People unplug the battery of this small aircraft by hand, and the tug must not reach the soldered joints on its power board. A support on the deck has to hold the two leads between plug and board.

The datum is on the deck's top face, x aft. The leads are 5.5 mm thick and run forward side by side at y ±7, with their axes 37 mm up; they turn down to the board 35 mm ahead of the datum. A 4.8 mm cable tie will hold them. The deck has two 3.2 mm holes at y ±8.5, and a thin switch lead crosses lengthwise at y 0, 18 mm up. Allow for a 50 N pull along the leads. Six a year are built.

Six small posts a year are printed, not moulded: sintered PA12, which also insulates if a lead's sleeve wears through.

The post is 9 mm thick in the direction of the pull and 26 mm wide at its foot, where two threaded inserts take M3 screws from under the deck. It narrows to 19.5 mm at the top, the width of the two leads together, and ends at 34 mm, right under them.

A tongue 5.5 mm thick runs 9 mm forward from the top. The leads lie along it and the tie goes round all three, so the post needs no slot for the tie. A 14 mm wide window through the post lets the switch lead pass.

At the window's lower end, 50 N acts 26.5 mm higher up. The two legs there are each about 6 mm wide and see some 8 MPa, which nylon carries easily.

The model, in build123d:

```python
"""Lead post. The battery leads are tied to its tongue, so no pull on the plug reaches the power board"""

from build123d import *

INSERT_D = 4
INSERT_HOLE = 8
BIG_TUBE = 12
SIDE_Z = 151
CLAMP_CROWN = 2
BIG_HALF = BIG_TUBE / 2 + CLAMP_CROWN
DECK_Z = SIDE_Z + BIG_HALF  # top of the deck; like SIDE_Z and LEAD_Z, a height over the ground
BATTERY_PAD, BATTERY_LEAD_D = (36.5, 7), 5.5
LEAD_POST = (9, 26)
LEAD_POST_SCREWS = 17
LEAD_TONGUE = 9
LEAD_Z = 196
BLOCK = 10
HIGH = (Align.CENTER, Align.CENTER, Align.MAX)
SIDES = (-1, 1)


def facing(origin, way, x_dir=None):
    """A place whose z points that way."""
    return Plane(origin=origin, x_dir=x_dir, z_dir=way).location


def bore(places, d, depth):
    """Flat-bottomed holes, down the z of each place."""
    with Locations(*places):
        Cylinder(d / 2, depth, align=HIGH, mode=Mode.SUBTRACT)


LEAD_POST_INSERTS = [facing((0, b * LEAD_POST_SCREWS / 2, 0), (0, 0, -1)) for b in SIDES]
LEAD_SPAN, LEAD_REST = 2 * BATTERY_PAD[1] + BATTERY_LEAD_D, LEAD_Z - BATTERY_LEAD_D / 2 - DECK_Z

thickness, width = LEAD_POST
with BuildPart() as part:
    with BuildSketch(Plane.YZ):
        Polygon((-width / 2, 0), (width / 2, 0), (width / 2, BLOCK), (LEAD_SPAN / 2, LEAD_REST), (-LEAD_SPAN / 2, LEAD_REST), (-width / 2, BLOCK), align=None)
        with Locations((0, (BLOCK + LEAD_REST - BATTERY_LEAD_D) / 2)):
            RectangleRounded(2 * BATTERY_PAD[1], LEAD_REST - BATTERY_LEAD_D - BLOCK - 1, 3, mode=Mode.SUBTRACT)
    extrude(amount=thickness / 2, both=True)
    with BuildSketch(Plane.YZ):
        with Locations((0, LEAD_REST - BATTERY_LEAD_D / 2)):
            SlotOverall(LEAD_SPAN, BATTERY_LEAD_D)
    extrude(amount=-thickness / 2 - LEAD_TONGUE)
    bore(LEAD_POST_INSERTS, INSERT_D, INSERT_HOLE)

result = part.part
```
